A shaft coupling, 34 mm across and turning at up to 3,000 rpm, joins a servo to a ball screw in an open aluminium channel. This piece keeps fingers and cables out of it from above. The channel is 112 mm wide and 49 mm high at two ridges, 3 to 3.5 mm wide, along its outer edges, and 47 mm high between them; heights count from its underside, and lengths from the outer face of the screw's bearing block toward the motor. The coupling runs from 15 to 50 mm, on an axis at 30 mm height, and the motor's plate starts at 54 mm. The bearing block is 54 mm wide and 58 mm high. Each side of the channel has M3 threads at 7 and 39 mm, 24 mm high. A moving motor passes overhead at 105 mm height. It must come off for service; 200 are needed a year.

The cowl is a five-sided box of 1.5 mm DC01, laser-cut, folded and painted. Steel sheet this thin stays stiff once it is folded on all sides, and 200 a year don't pay for a mould.

Its two side walls reach down over the channel to 12 mm height, where two M3 screws a side hold it. They can be reached without touching the coupling. The top is at 93 mm, 12 mm below the passing motor.

The end walls stop 2 mm above the channel's ridges and 4 mm above the rest of its top, too little for a finger. The motor end stands 0.5 mm off the motor's plate. The other end lies 8 mm back over the bearing block, so the whole gap between block and motor is covered. A cut-out there clears the block by 2 mm at each side and 3 mm above, too little for a finger.

The part in build123d (millimetres):

```python
"""Coupling cowl. x runs toward the motor from the machine's middle, and the bearing block's outer face is at X_FIXED = 365; y = 0 is the channel's middle, z = 0 its underside."""

from build123d import *

SHEET = 1.5
FOLD = 2 * SHEET  # outer radius of a bend
CLEAR = {3: 3.4, 4: 4.5, 5: 5.5, 6: 6.6, 8: 9, 10: 11}
CHANNEL_V = 56
LAND = 47
SHOULDER = 2
NUT_U = (-27, 30)
BUFFER_T = 12
FIXED_T = 22
SUPPORT_V = 27
SUPPORT_TOP = 58
TO_FIXED = NUT_U[1] + BUFFER_T + FIXED_T  # from the nut at its last place to the fixed block's outer face
SENSOR_W = 24
OVERRUN = 18
X_REACH = 200
X_STROKE = 2 * (X_REACH + OVERRUN)
X_BLOCK_U = 83
X_FIXED = X_BLOCK_U + X_STROKE / 2 + TO_FIXED
X_SPAN = (-345, X_FIXED + 54)
COWL_U, COWL_TOP, COWL_SCREWS = 357, 93, (372, 404)
CUT = Mode.SUBTRACT
AXES = {"X": Vector(1, 0, 0), "Y": Vector(0, 1, 0), "Z": Vector(0, 0, 1)}


def toward(way):
    return AXES[way[1]] * (1 if way[0] == "+" else -1)


def spot(axis, level, point):
    """The point at level on the axis, with the two other coordinates in their order."""
    a, b = point
    return {"X": (level, a, b), "Y": (a, level, b), "Z": (a, b, level)}[axis]


def on(way, level, points=((0, 0),)):
    """Places on a face that looks along way, with z out of the metal."""
    return [Plane(spot(way[1], level, p), x_dir=AXES["Y" if way[1] == "X" else "X"], z_dir=toward(way)).location for p in points]


def grid(first, second):
    return [(a, b) for a in first for b in second]


def both(half, middle=0):
    return middle - half, middle + half


def outline(corners):
    """A polygon; a third number rounds that corner."""
    area = sum(a[0] * b[1] - a[1] * b[0] for a, b in zip(corners, corners[1:] + corners[:1]))
    with BuildSketch() as sketch:
        Polygon(*[c[:2] for c in (corners if area > 0 else corners[::-1])], align=None)
        for radius in sorted({c[2] for c in corners if len(c) > 2}):
            fillet([sketch.vertices().sort_by_distance((*c[:2], 0))[0] for c in corners if c[2:] == (radius,)], radius)
    return sketch.sketch


def folded(line, t=SHEET):
    """The section of a sheet that lies left of the line. Bends have an inner radius of t; a third number gives another outer radius."""
    points = [Vector(*p[:2]) for p in line]
    lefts = [AXES["Z"].cross((b - a).normalized()) for a, b in zip(points, points[1:])]
    near, far = [], []
    for given, p, before, after in zip(line, points, lefts[:1] + lefts, lefts + lefts[-1:]):
        q = p + (before + after) * (t / (1 + before.dot(after)))
        turn, outer = before.cross(after).Z, given[2] if len(given) > 2 else 2 * t
        radii = [(), ()] if abs(turn) < 1e-9 else [(outer,), (outer - t,)][:: 1 if turn > 0 else -1]
        near.append((p.X, p.Y, *radii[0]))
        far.append((q.X, q.Y, *radii[1]))
    return outline(near + far[::-1])


def prism(sketch, axis, span, mode=Mode.ADD):
    plane = {"X": Plane.YZ.offset(span[0]), "Y": Plane.XZ.offset(-span[0]), "Z": Plane.XY.offset(span[0])}[axis]
    extrude(plane * sketch, amount=span[1] - span[0], dir=AXES[axis], mode=mode)


def block(x, y, z, mode=Mode.ADD):
    with Locations(tuple((a + b) / 2 for a, b in (x, y, z))):
        Box(*(abs(b - a) for a, b in (x, y, z)), mode=mode)


def rod(d, axis, span, centres=((0, 0),), mode=Mode.ADD):
    with Locations(*on("+" + axis, sum(span) / 2, centres)):
        Cylinder(d / 2, abs(span[1] - span[0]), mode=mode)


def holes(d, axis, span, centres=((0, 0),)):
    rod(d, axis, span, centres, CUT)


v, low, end = CHANNEL_V + SHEET, LAND + SHOULDER + 2, X_SPAN[1] - 0.5
with BuildPart() as cowl:
    prism(folded([(v, 12), (v, COWL_TOP), (-v, COWL_TOP), (-v, 12)]), "X", (COWL_U + FOLD, end - FOLD))
    prism(folded([(end, low), (end, COWL_TOP), (COWL_U, COWL_TOP), (COWL_U, low)]), "Y", both(v - FOLD))
    block((COWL_U, COWL_U + SHEET), both(SUPPORT_V + 2), (low, SUPPORT_TOP + 3), CUT)
    holes(CLEAR[3], "Y", both(v), grid(COWL_SCREWS, [SENSOR_W]))

result = cowl.part
```
